The welding torch bolts to this part, which is the turning end of the arm. The torch's cable, 34 mm thick, comes through its middle and through a gear room full of grease.

Positions along the axis, from the wrist's centre:
- Torch face at 100, to ISO 9409-1-63-4-M6, with a 6 mm dowel.
- Shaft seal for 55 mm at 79 to 87.
- Ball bearings, 50 × 65 × 7, at 30 to 37 and 72 to 79.
- Bevel wheel with a bore of 50, its hub round 25. It is set lengthwise at assembly, then fixed for good against 56 N m.
- Shaft seal for 45 mm at −42 to −35, where the cable enters.
- Bevel pinion at 0, square to the axis. Its end screw reaches to 23.25 from the axis.
- Gauge pin of 4 for the joint's zero, 6 deep in the flange's rim at 94, opposite the dowel.

The torch side weighs up to 6 kg, centred at 300. Yearly need: 30.

Bearings, both seals and the torch's pilot must share one axis, so flange and hollow spindle are one piece. I turn it from C45 hollow bar, with all seats in one chucking. That isn't enough for the two seal seats: turned C45 is soft, near 200 HB, and keeps a fine spiral that carries grease out, while a shaft seal needs at least 45 HRC and a surface ground without lead. So I have both seats induction-hardened 1 mm deep, to at least 50 HRC, after rough turning and while the bore is still undersize, as the tail's finished wall could warp. They are plunge-ground last, set true to the bearing seats. The spindle between them stays soft, so that the pin holes at 25 can be reamed at assembly.

The pilot of 40 is bored right through, 146 long, and leaves the cable 3 mm all round. Outside, the diameter steps up toward the torch: 45 for the rear seal, 50 for wheel and bearings, 55 for the front seal, then the 80 mm flange, 12 thick. Everything slides on from the rear, and the step at 79 stops the front bearing. The thin wall at the tail is 2.5 and carries only a seal; the flare for the cable thins its last 4 mm to 0.8 at the end. The spindle stays at 45 up to 11, and clears the pinion's screw by 0.8.

The torch side's weight gives 6 × 9.81 × 0.225 / 0.042 = 315 N at the rear bearing, besides the push of the gear.

Two 4 mm pins at 25 hold the wheel, reamed once it is set. At 56 N m each takes 56 / 0.05 = 1120 N, or 89 MPa in shear.

CAD program (CadQuery, mm):

```python
"""Tool flange."""

import math
import cadquery as cq


def ring(d, count, start=0):
    turns = [math.radians(start + 360 * k / count) for k in range(count)]
    return [(d / 2 * math.cos(t), d / 2 * math.sin(t)) for t in turns]


FIT = 0.04
PRESS = 0.01  # of a bearing's inner ring on the spindle
FLANGE_X = 100
ZERO_HOLE = (4, 6)  # reamed on both sides of each joint: gauge pins in a pair line up at the joint's zero
TUBE_SEAL = (55, 45, 7)  # on the spindle's tail: outside, bore and width
BEVEL_PIN_X = 25
J6_BEARING, J6_BEARINGS_X, J6_SEAL = (65, 50, 7), (30, 72), (68, 55, 8)  # two 6810
J6_TAIL_X = -46
TOOL_D, TOOL_T, TOOL_PILOT, TOOL_HOLES, TOOL_PIN = 80, 12, 40, ring(63, 4, 45), (31.5, 0)  # ISO 9409-1-63-4-M6, with its pilot bored right through

J6_SEAL_X = J6_BEARINGS_X[1] + J6_BEARING[2]

r, bore, tail, seat, land = TOOL_D / 2, TOOL_PILOT / 2, (TUBE_SEAL[1] - FIT) / 2, (J6_BEARING[1] + PRESS) / 2, (J6_SEAL[1] - FIT) / 2
back = FLANGE_X - TOOL_T

# the seal seats, on tail and land, are induction-hardened after rough turning and plunge-ground last
# one with its hollow spindle, which takes the torch cable through the gear room; z along J6, from the wrist's centre
flange = (
    cq.Workplane("XZ")
    .polyline([
        (bore + 1.2, J6_TAIL_X), (tail - 0.5, J6_TAIL_X), (tail, J6_TAIL_X + 1.5), (tail, 11),
        (seat - 0.5, 11), (seat, 12), (seat, J6_SEAL_X), (land - 0.5, J6_SEAL_X),
        (land, J6_SEAL_X + 1), (land, back), (r - 0.5, back), (r, back + 0.5),
        (r, FLANGE_X - 1), (r - 1, FLANGE_X), (bore + 0.5, FLANGE_X), (bore, FLANGE_X - 0.5),
        (bore, J6_TAIL_X + 4),
    ])
    .close()
    .revolve(360, (0, 0, 0), (0, 1, 0))
)

# threads are drawn at their major diameter
tool_holes = (
    cq.Workplane("XY", origin=(0, 0, back))
    .pushPoints(TOOL_HOLES + [TOOL_PIN])
    .circle(6 / 2)
    .extrude(TOOL_T)
)

bevel_pin_holes = (
    cq.Workplane("XZ", origin=(0, 0, BEVEL_PIN_X))
    .circle(4 / 2)
    .extrude(bore + 11.5, both=True)
)

# a mastering hole that starts just outside the flange's skin and ends in the drill's point
d, depth = ZERO_HOLE
tool_zero = (
    cq.Workplane("XZ", origin=(-r, 0, FLANGE_X - TOOL_T / 2))
    .polyline([(-2, 0), (depth + 0.3 * d, 0), (depth, d / 2), (-2, d / 2)])
    .close()
    .revolve(360, (0, 0, 0), (1, 0, 0))
)

result = flange.cut(tool_holes).cut(bevel_pin_holes).cut(tool_zero)
```
